Where the cable harness leaves the base joint of a robot arm, it must be tied down so that the joint's twist doesn't reach the plugs. We need the bracket for that tie.

Take the midpoint between two tapped M4 posts as datum, on their tops. The posts are 16 mm apart and 11 mm across. The harness runs parallel to the line of the posts, 42 mm to one side, with its underside 17.5 mm above them. It is a flat bundle, 15.7 mm wide and 6.2 high, held by a cable tie 3.6 mm wide. It may tug up or down with 20 N. The place is dry and inside a casting. Quantity: 1,500 a year.

The harness lies both higher than the posts and to one side, so the bracket is a step: a foot on the posts, a riser of 16 mm and a deck under the cables. One strip of 1.5 mm steel with two square bends does it, laser-cut without a press tool and zinc-plated.

The strip is 26 mm wide, which covers both screws at 16 mm pitch. A tug of 20 N acts 38.5 mm from the edge of the screw heads: 770 N mm over a section of 26 x 1.5² / 6 = 9.75 mm³ gives 79 MPa, which soft steel bears.

Two slots of 6 x 2.2 mm take the tie. Their inner edges are 15.7 mm apart, so the tie comes up close to the bundle and can't let it wander. The deck runs on 8 mm past the outer slot.

The part in OpenSCAD (millimetres):

```openscad
// Cable plate.

$fn = 96;

CLEAR_4 = 4.5;
STRAP_THICK = 1.5;
STRAP_WIDE = 26;
STRAP_PITCH = 16;
STRAP_RISE = 16;
STRAP_STEP = 10;
STRAP_REACH = 60;
TIE_SLOT = [6, 2.2];
STRAP_AT = [48, 42];
STRAP_SCREWS = [[STRAP_PITCH / 2, 0], [-STRAP_PITCH / 2, 0]];
BUNDLE_LOOP = 15.7;
eps = 0.01;

function arc(centre, r, from, to, steps = $fn / 4) =
    [for (k = [0:steps])
        let (a = from + (to - from) * k / steps)
        centre + r * [cos(a), sin(a)]];

// a strip with square bends of one thickness inside
module strap_profile() {
    inner = STRAP_THICK;
    outer = 2 * STRAP_THICK;
    middle = (inner + outer) / 2;
    low = [-STRAP_STEP + middle, outer];
    high = [-STRAP_STEP - middle, STRAP_RISE - inner];
    polygon(concat(
        [[6, 0]],
        arc(low, outer, 270, 180),
        arc(high, inner, 0, 90),
        [[-STRAP_REACH, STRAP_RISE], [-STRAP_REACH, STRAP_RISE + STRAP_THICK]],
        arc(high, outer, 90, 0),
        arc(low, inner, 180, 270),
        [[6, STRAP_THICK]]
    ));
}

module folded(wide) {
    rotate([90, 0, 90])
        linear_extrude(wide, center = true)
            strap_profile();
}

// Plain holes
module through(d, spots, deep = 5) {
    for (p = spots)
        translate([p[0], p[1], -deep])
            cylinder(d = d, h = 2 * deep);
}

// A place on top of the deck; 48 along and 0 across is the middle of the tie.
module on_deck(along, across) {
    translate([along - STRAP_AT[0], across - STRAP_AT[1], STRAP_RISE + STRAP_THICK])
        children();
}

module slot(size) {
    hull()
        for (side = [-1, 1])
            translate([side * (size[0] - size[1]) / 2, 0])
                circle(d = size[1]);
}

module tie_slots(wide) {
    for (side = [-1, 1])
        translate([0, side * (wide + TIE_SLOT[1]) / 2, -STRAP_THICK - eps])
            linear_extrude(STRAP_THICK + 2 * eps)
                slot(TIE_SLOT);
}

difference() {
    folded(STRAP_WIDE);
    through(CLEAR_4, STRAP_SCREWS);
    on_deck(STRAP_AT[0], 0) tie_slots(BUNDLE_LOOP);
}
```
